Sixteen watts of memory sit on the back of an accelerator card's board. This part spreads that heat and guards the board's back.

Datum in mm: x from the bracket edge, y from the finger tips, depth from the board's back.

- Nothing deeper than 2.67; board spans x 0 to 266.7, y 12.75 to 111.15.
- Eight chips, 14 x 12 and 1 tall, under 1 mm pads, squeezed 20%: rows of three along y centred on (55,62) and (121,62), a row of two along x centred on (88,95), all at 14 pitch.
- M2 screws, heads Ø4 x 1.6, clamp it at (23,19.5), (150,19.5), (255,19.5), (23,104.5), (150,104.5), (243,104.5), and at x 64 and 112, y 19.5 and 104.5.
- Heads already on the board: Ø4 x 1.6 at x 38 and 182, y 19.5 and 104.5.
- A spring centred on (88,62): ring Ø44, 2.05 deep; arms 1.43 deep; Ø4.5 screw heads 2.23 deep, ±32 from centre.
- Header pins at (166,100), in a row along x.
- 12 V capacitors in two rows along y, from 32 to 92, at x 24.5 and 151.5. PET films of 8 x 60 x 0.1, stuck to this part's inner face, insulate it from them.
- Keep clear of the 12 V power socket's pins, within x 252 to 266.6, y 91.9 to 110.7, and of the display sockets and the bracket's tab, which reach x 12.8.
- 30,000 a year.

The depth budget decides this part. Chips of 1 mm and pads squeezed to 0.8 mm put its inner face 1.8 mm behind the board. A sheet of 0.8 mm ends at 2.6 mm, just inside the limit.

5052-H32 aluminium conducts well and is soft enough to emboss. It is pierced, dimpled and blanked in a progressive die, then anodised black.

Ten dimples, each 1.8 mm deep, stand on the board at the clamping screws. They set the pad gap and sink the 1.6 mm heads to 2.4 mm, below the outer face.

The spring's ring would strike the sheet, so a 46 mm window clears it; the arms pass underneath with 0.37 mm to spare. Eight 7 mm holes clear the cooler's screws and the heads already on the board, and a slot clears the header's pins.

The part in OpenSCAD (millimetres):

```openscad
/*
Backplate. Its dimples stand on the board and sink the screws' heads.

x and y are the brief's. z counts from the outer face toward the board, whose back lies at z 2.6.
*/

$fn = 96;
eps = 0.01;

GPU = [88, 62];
CHIP_H = 1;
PAD_GAP = 0.8;
HEADER = [166, 100];
NEAR = 19.5;
FAR = 104.5;
SHROUD_SCREWS = [[23, NEAR], [150, NEAR], [255, NEAR], [23, FAR], [150, FAR], [243, FAR]];
BACK_SCREWS = [for (x = [-24, 24], y = [NEAR, FAR]) [GPU[0] + x, y]];
PLATE_SCREWS = [for (x = [38, 182], y = [NEAR, FAR]) [x, y]];
M2_CLEAR = 2.4;
POST_OUT = 32;
POSTS = [for (i = [-1, 1], j = [-1, 1]) [i * POST_OUT, j * POST_OUT]];
SPRING_D = 44;
BACK_T = 0.8;
BACK_GAP = CHIP_H + PAD_GAP;
BACK_R = 2;
DIMPLE_D = 5.4;
HEAD_HOLE = 7;
SPRING_WINDOW = SPRING_D + 2;
PIN_SLOT = [8, 5];
BACK = [[16, 13.3], [264, 13.3], [264, 90], [250, 90], [250, 110.6], [16, 110.6]];
POST_PLACES = [for (p = POSTS) GPU + p];

module at(places) {
    for (p = places) translate(p) children();
}

module openings() {
    at(concat(POST_PLACES, PLATE_SCREWS)) circle(d = HEAD_HOLE);
    translate(GPU) circle(d = SPRING_WINDOW);
    // room for the fan header's pins
    translate(HEADER) hull()
        for (x = [-1, 1] * PIN_SLOT[0] / 2)
            translate([x, 0]) circle(d = PIN_SLOT[1]);
}

module outline() {
    // outer corners, then the inner one
    offset(r = BACK_R) offset(delta = -BACK_R)
        offset(r = -BACK_R) offset(delta = BACK_R)
            polygon(BACK);
}

// 45 degree cone, carried on below its base by eps
module cone() {
    translate([0, 0, -eps])
        cylinder(h = BACK_GAP + eps, r1 = DIMPLE_D / 2 + BACK_GAP + eps, r2 = DIMPLE_D / 2);
}

module dimples() {
    at(concat(SHROUD_SCREWS, BACK_SCREWS)) cone();
}

module screw_holes() {
    at(concat(SHROUD_SCREWS, BACK_SCREWS))
        translate([0, 0, -eps])
            cylinder(h = BACK_T + BACK_GAP + 2 * eps, d = M2_CLEAR);
}

module plate() {
    difference() {
        union() {
            linear_extrude(BACK_T) difference() {
                outline();
                openings();
            }
            translate([0, 0, BACK_T]) dimples();
        }
        dimples();
        screw_holes();
    }
}

plate();
```
